This is the base piece of a hand-held drum grater. Every other moving piece hangs on it. Datum: drum axis at mid-length, x forward, y along the drum, z away from the food side; mm.

- Drum: Ø40 journals centred at y ±23.5. Support them on the +z side with 0.3 play, open toward −z so that the drum lifts out. Its flanges start at y ±26.15 and need 0.4 float.
- Squeeze lever: a curl of 4.6 bore, 10.5 wide, swings about x −165, z 6.5.
- Hopper: a curl of 4.7 bore, 39 wide, swings about x 28, z −3.5. Two horns land from below at x −24.7, z 4.25, y ±17 to ±22.5.
- Handle plate: grips two parallel Ø4.5 runs at y ±9.5, z 6.5, from x −154 to −35.5.
- Load: 200 N from the palm at x −93, carried at lever pivot and drum.
- Daily dishwasher, no oil. 200,000 a year.

All the interfaces are round bars or hooks, so one length of bright-drawn 304 wire, 4.5 mm thick, can serve them all. It is bent on a CNC wire bender.

The palm load gives 200 × 72 × 93/165 = 8,100 N·mm, shared by two legs. Their section modulus together is 17.9 mm³, so the stress is about 450 MPa against a yield of about 500 MPa.

The tail is a U whose straight middle is the lever's pivot. The legs run parallel for the handle plate, then spread to y ±23.5 and pass over the journals as two hooks of 20.3 mm inside radius. Their outer sides lie at y ±25.75, which leaves the 0.4 mm float. In front, the wire drops and both ends turn inward as the hopper's hinge pin, with 0.5 mm between them. The tight bends have a centre-line radius of 4.5 mm.

The model, in FreeCAD:

```python
"""Frame."""

from math import acos, atan2, cos, hypot, radians, sin, tan

import FreeCAD as App
import Part
from FreeCAD import Vector

DRUM_R = 20
DRUM_PLAY = 0.3
WIRE_D, WIRE_BEND_R, BROW_X, BROW_Z, BROW_R, HINGE_X, HINGE_Z = 4.5, 4.5, 25, 11, 22, 28, -3.5
TAIL_X, LEG_Y, LEG_Z, SPREAD_X, KNEE_X, HOOK_Y = -165, 9.5, 6.5, -33, -22.5, 23.5
WIRE_GAP = 0.5  # the wire's ends meet in the hopper's knuckle


def touch_angle(x, z, radius, side):
    """Where a line from the point touches a circle about the origin."""
    return atan2(z, x) + side * acos(radius / hypot(x, z))


def bend(before, corner, after, radius):
    """Start, middle and end of the arc that rounds a corner."""
    u, v = (before - corner).normalize(), (after - corner).normalize()
    half = u.getAngle(v) / 2
    setback = radius / tan(half)
    middle = corner + (u + v).normalize() * (radius / sin(half) - radius)
    return corner + u * setback, middle, corner + v * setback


HOOK_R = DRUM_R + DRUM_PLAY + WIRE_D / 2


def frame_leg():
    """Centre line of one half of the frame, from the middle of the tail to the wire's end."""
    angles = (touch_angle(KNEE_X, LEG_Z, HOOK_R, -1), radians(90), touch_angle(BROW_X, BROW_Z, HOOK_R, 1))
    hook = [Vector(HOOK_R * cos(a), HOOK_Y, HOOK_R * sin(a)) for a in angles]
    start = Vector(TAIL_X, 0, LEG_Z)
    tail = Vector(TAIL_X, LEG_Y, LEG_Z)
    spread = Vector(SPREAD_X, LEG_Y, LEG_Z)
    knee = Vector(KNEE_X, HOOK_Y, LEG_Z)
    brow = Vector(BROW_X, HOOK_Y, BROW_Z)
    hinge = Vector(HINGE_X, HOOK_Y, HINGE_Z)
    end = Vector(HINGE_X, WIRE_GAP / 2, HINGE_Z)

    arcs = [
        bend(start, tail, spread, WIRE_BEND_R),
        bend(tail, spread, knee, WIRE_BEND_R),
        bend(spread, knee, hook[0], WIRE_BEND_R),
        hook,
        bend(hook[2], brow, hinge, BROW_R),
        bend(brow, hinge, end, WIRE_BEND_R),
    ]
    edges = []
    point = start
    for arc in arcs:
        edges += [Part.LineSegment(point, arc[0]).toShape(), Part.Arc(*arc).toShape()]
        point = arc[2]
    edges.append(Part.LineSegment(point, end).toShape())
    return Part.Wire(edges)


profile = Part.Wire(Part.makeCircle(WIRE_D / 2, Vector(TAIL_X, 0, LEG_Z), Vector(0, 1, 0)))
half = frame_leg().makePipeShell([profile], True, False)
result = half.fuse(half.mirror(Vector(0, 0, 0), Vector(0, 1, 0))).removeSplitter()
Part.show(result)
```
